Cold air and water leave a dryer's heat exchanger together and drop into a separator box. The air must get below a mesh pad and rise through it; the water must stay down. This part leads both past the pad.

Heights in mm below the top of the tray that closes the box's upper end:
- tray: 0 to 3, with a 32.2 hole, to which the part is welded
- retaining ring: 41 to 43, bore 32.2, welded on as well
- mesh pad: 43 to 103, bore 32, a close fit so that no wet air slips by
- splash plate: 137

Flow is 4.3 litres a second at 6.9 bar. The box may reach 14 bar, with equal pressure inside and outside this part apart from flow losses. Wet, near 5 °C. 1200 a year.

With no pressure across its wall, a piece of plain tube will do: 6063, sawn to length. It welds to the tray and does not rust in the wet.

The pad's bore sets the outside at 32 mm. The wall is 1.5 mm, thick enough to weld, and leaves a 29 mm bore. There the air runs at 4.3 litres/s through 660 mm², 6.5 m/s.

The length of 115 mm is the real choice. The upper end is flush with the tray, so no water stands round a rim. The lower end is 12 mm below the pad, which keeps the jet from wetting it from the side, and 22 mm above the splash plate. The way out all round is then π × 29 × 22 = 2000 mm², three times the bore. The air slows to about 2.1 m/s as it turns up, and the drops carry on down.

The part in build123d (millimetres):

```python
"""Downpipe. It ends under the demister: the water falls on, and the air turns up through the mesh.
Its origin is the middle of its lower end, with z up; the tray's top is at z = 115. TRAY_Z and DOWNPIPE_Z are heights above the dryer's foot."""

from build123d import *

TRAY_Z, TRAY_T, DOWNPIPE_D, DOWNPIPE_WALL, DOWNPIPE_Z = 364, 3, 32, 1.5, 252
DOWNPIPE_LENGTH = TRAY_Z + TRAY_T - DOWNPIPE_Z
ON_FLOOR = (Align.CENTER, Align.CENTER, Align.MIN)
CUT = Mode.SUBTRACT
outer = DOWNPIPE_D
inner = DOWNPIPE_D - 2 * DOWNPIPE_WALL
height = DOWNPIPE_LENGTH

with BuildPart() as part:
    Cylinder(outer / 2, height, align=ON_FLOOR)
    Cylinder(inner / 2, height, align=ON_FLOOR, mode=CUT)

result = part.part
```
